Each driven wheel of a 3 lb combat robot sits directly on its gearmotor's shaft. To spare that shaft, the gearbox must reach out toward the wheel. This part holds it there. 400 a year.

From the plastic side member's outer face (outward positive), on the wheel axis:
- Side member: 25 mm bore, four 2.3 mm pilots 9 mm deep on a 26 mm square.
- Gearbox: 22 mm diameter, front face at 4.75 mm, pilot 14 × 2 mm, 4 mm shaft, four M2 threads 4 mm deep on an 18 mm circle. Its motor, 24.4 mm across, lies behind and enters through the bore from outside.
- Wheel: inner face at 6.35 mm, with a 30.5 mm recess, 3.6 mm deep. Its turning hub begins at 8.45 mm.
- Loads: 0.196 N m; 310 N across the tyre at 16.5 mm, where the shaft itself yields.

The gearbox face lies outside the side member, and the turning hub starts only 3.7 mm beyond it. A cup does this in little space: 25 mm outside, 22.1 mm inside, with a 3 mm end that stops 0.7 mm short of the hub. It enters the wheel's recess with 2.75 mm to spare all round.

I mill it from 6061-T6, because the cup's wall is only 1.45 mm thick and must not creep. A recess in the end centres the gearbox pilot. The four M2 screws are countersunk to keep clear of the hub.

The flange is 33 mm square and 2 mm thick. At 310 N the moment is 310 × 16.5 = 5.1 N m, which pulls on each of the two tight screws with about 100 N. A ring, 24.7 mm across and 1.5 mm long, enters the bore with 0.15 mm of play all round. The screws, 2.85 mm thick in 3.1 mm holes, have only 0.125 mm, so they take the side force first: 310 / 4 = 78 N each. Even on just the first 2 mm of the pilot that is 78 / (2.85 × 2) = 14 MPa, and the side member's ABS yields at about 40 MPa. If the plastic gives by 0.025 mm, the ring bears too.

The model, in CadQuery:

```python
"""Gearmotor plate. Lies on the rail with z = 0; the ring below enters the rail, and the cup above takes the gearbox."""

import cadquery as cq

FRAME_W = 152
PRINT_PLAY = 0.3
LID_CLEAR = 3.1
BAR_EDGE = 0.3
GEARBOX_D = 22
PILOT_D = 14
PILOT_H = 2
GEARBOX_PCD = 18
GEARBOX_SCREW, GEARBOX_CLEAR = (2, 6, 3.8, 0.4), 2.2  # ISO 7046 M2 x 6
MOTOR_PLATE_W, MOTOR_PLATE_T, MOTOR_PLATE_CORNER, MOTOR_PLATE_PITCH = 33, 2, 3.5, 26
CUP_D, CUP_END, CUP_GAP = 25, 3, 0.7  # the plate's cup holds the gearbox out inside the wheel; its end stands this gap off the hub
MOTOR_PLATE_BORE, MOTOR_PLATE_RING, MOTOR_PLATE_PLAY = 9, 1.5, 0.1
RAIL_BORE = 25
WHEEL_W = 20.3
WHEEL_Y = 92.5
CORE_RECESS = 3.6
CORE_WEB = WHEEL_W - 2 * CORE_RECESS
HUB_COLLAR_L = 1.5
HUB_Y = WHEEL_Y - CORE_WEB / 2 - HUB_COLLAR_L
GEARBOX_Y = HUB_Y - CUP_GAP - CUP_END  # its face; the shaft reaches past the wheel's middle
CUP_SEAT = GEARBOX_Y - FRAME_W / 2

cup = cq.Workplane("XY").circle(CUP_D / 2).extrude(CUP_SEAT + CUP_END)
ring = cq.Workplane("XY").circle((RAIL_BORE - PRINT_PLAY) / 2).extrude(-MOTOR_PLATE_RING)

seat = cq.Workplane("XY", origin=(0, 0, CUP_SEAT))
gearbox = seat.circle((GEARBOX_D + MOTOR_PLATE_PLAY) / 2).extrude(-(CUP_SEAT + MOTOR_PLATE_RING))
pilot = seat.circle((PILOT_D + MOTOR_PLATE_PLAY) / 2).extrude(PILOT_H + MOTOR_PLATE_PLAY)

plate = (
    cq.Workplane("XY")
    .rect(MOTOR_PLATE_W, MOTOR_PLATE_W)
    .extrude(MOTOR_PLATE_T)
    .edges("|Z")
    .fillet(MOTOR_PLATE_CORNER)
    .union(cup)
    .union(ring)
    .cut(gearbox)
    .cut(pilot)
    .faces("<Z")
    .edges()
    .chamfer(BAR_EDGE)
)

plate = (
    plate.faces(">Z")
    .workplane(origin=(0, 0, 0))
    .hole(MOTOR_PLATE_BORE)
    .polarArray(GEARBOX_PCD / 2, 45, 360, 4)
    .cskHole(GEARBOX_CLEAR, GEARBOX_SCREW[2], 90)
    .rarray(MOTOR_PLATE_PITCH, MOTOR_PLATE_PITCH, 2, 2)
    .hole(LID_CLEAR)
)

result = plate
```
